A spindle that turns a crystal holder at up to 10 rpm runs in two 6004 bearings, 42 mm outside and 12 mm wide, at the ends of one plain 42 mm bore through a stainless housing 100 mm long. This part keeps their outer rings apart; a second spacer, 25 mm in outside diameter, turns with the spindle and keeps the inner rings apart. End plates hold the outer rings in the bore, and a nut on the spindle clamps the inner ones. If the holder catches, the spindle is pulled downward with up to 340 N. The head works at 120 to 150 °C in vacuum or in argon at 12 bar with mercury vapour. The need is 12 pieces a year.

A plain bore has no shoulder for the upper bearing, so its share of the 340 N pull has to go down through this spacer to the lower ring and the end plate. The spacer is a straight ring turned from 304 hollow bar. Mercury doesn't attack 304 as it does aluminium, and the ring grows with the stainless housing.

Its length is what matters: 100 - 2 x 12 = 76 mm, faced to one length with the spindle's spacer. If the two differed, tightening the nut would either load the balls or leave play in the spindle.

The outside is 41.8 mm, which slides freely into the bore. The inside is 37 mm, so the ring bears only near the rim of each bearing and stays 6 mm clear of the turning spacer. That leaves a 2.4 mm wall with 297 mm² of section, and even the whole pull makes only 340 / 297 = 1.1 MPa.

CAD program (build123d, mm):

```python
"""Housing sleeve. Between the bearings' outer rings, and faced to one length with the spindle's sleeve."""

from build123d import *

HEAD_H = 100
SLEEVE_PLAY = 0.2


def outline(points, plane=Plane.XY):
    """A closed sketch through (u, v), or (u, v, radius) for a round corner."""
    with BuildSketch(plane) as sketch:
        Polygon(*[p[:2] for p in points], align=None)
        for u, v, r in [p for p in points if len(p) == 3 and p[2]]:
            fillet(sketch.vertices().sort_by_distance((u, v, 0))[0], r)
    return sketch.sketch


def turn(profile, mode=Mode.ADD):
    """Revolves (radius, z) about z."""
    revolve(outline(profile, Plane.XZ), Axis.Z, mode=mode)


def annulus(outer, inner, z0, z1, mode=Mode.ADD):
    turn([(inner / 2, z0), (outer / 2, z0), (outer / 2, z1), (inner / 2, z1)], mode)


BEARINGS = {608: (8, 22, 7), 6001: (12, 28, 8), 6004: (20, 42, 12)}
outer = BEARINGS[6004][1] - SLEEVE_PLAY
inner = 37
high = HEAD_H - 2 * BEARINGS[6004][2]

with BuildPart() as ring:
    annulus(outer, inner, 0, high)

result = ring.part
```
